At the knee of a breaker's toggle one pin joins four links and anchors two springs; the links are 12 mm wide and will be bored to suit it. From the middle to each side it meets an upper link at 1.7 to 4.2 mm, a spring hook of 3.3 mm wire at 14.4 mm and a lower link at 16.3 to 18.8 mm, which must turn freely, with the side frame at 21.9 mm. Just before the breaker snaps open each hook pulls with 450 N and each lower link pushes with 360 N in nearly the same direction, for 5,000 operations; one pin a breaker makes 10,000 a year.

The loads sit far outside the upper links, so bending decides the diameter. At an upper link's outer face the moment is 450 × 10.2 + 360 × 13.35 = 9,400 N mm. A 6 mm pin, 5.95 mm where it is relieved, takes that at about 455 MPa. Between the upper links the moment is highest: counted from the middle of a link's thickness it is 450 × 11.45 + 360 × 14.6 = 10,400 N mm, or about 490 MPa on the full 6 mm. Hardened shaft steel carries it and also gives the lower links a hard surface to turn on.

The middle 8.4 mm keeps the full 6 mm and is pressed into the upper links, which holds the pin in place without clips. On both sides it is ground 0.05 mm smaller. The first link then slides to its seat without scraping, and the lower links run free.

At 40.6 mm long, the pin stands 1.5 mm beyond each lower link and stays 1.6 mm clear of the frames. Small tapers at the ends lead it into the holes.

The part in FreeCAD (millimetres):

```python
"""Knee pin. It runs along Z from one end at z = 0; the middle, from which the brief measures, is at z = 20.3."""

import FreeCAD as App
import Part
from FreeCAD import Vector

SHEET = 2.5
UPPER_X = 1.7
LOWER_X = 16.3
KNEE_D = 6
RELIEF = 0.05


def pin_profile(d, length, seat=None):
    """The (radius, z) corners of a pin with lead-ins, relieved on both sides of its seat if it has one."""
    r = (d - RELIEF) / 2 if seat else d / 2
    half = [(r - 0.2, 0), (r, 0.5)] + ([(r, (length - seat) / 2 - 0.5), (d / 2, (length - seat) / 2)] if seat else [])
    return half + [(r, length - z) for r, z in half[::-1]]


PIN_L, KNEE_L = (2 * (x + SHEET) for x in (UPPER_X, LOWER_X + 1.5))
d = KNEE_D
length = KNEE_L
seat = PIN_L

corners = pin_profile(d, length, seat)
sections = []
for (r1, z1), (r2, z2) in zip(corners, corners[1:]):
    if r1 == r2:
        sections.append(Part.makeCylinder(r1, z2 - z1, Vector(0, 0, z1)))
    else:
        sections.append(Part.makeCone(r1, r2, z2 - z1, Vector(0, 0, z1)))
pin = sections[0].multiFuse(sections[1:]).removeSplitter()

result = pin
Part.show(result)
```
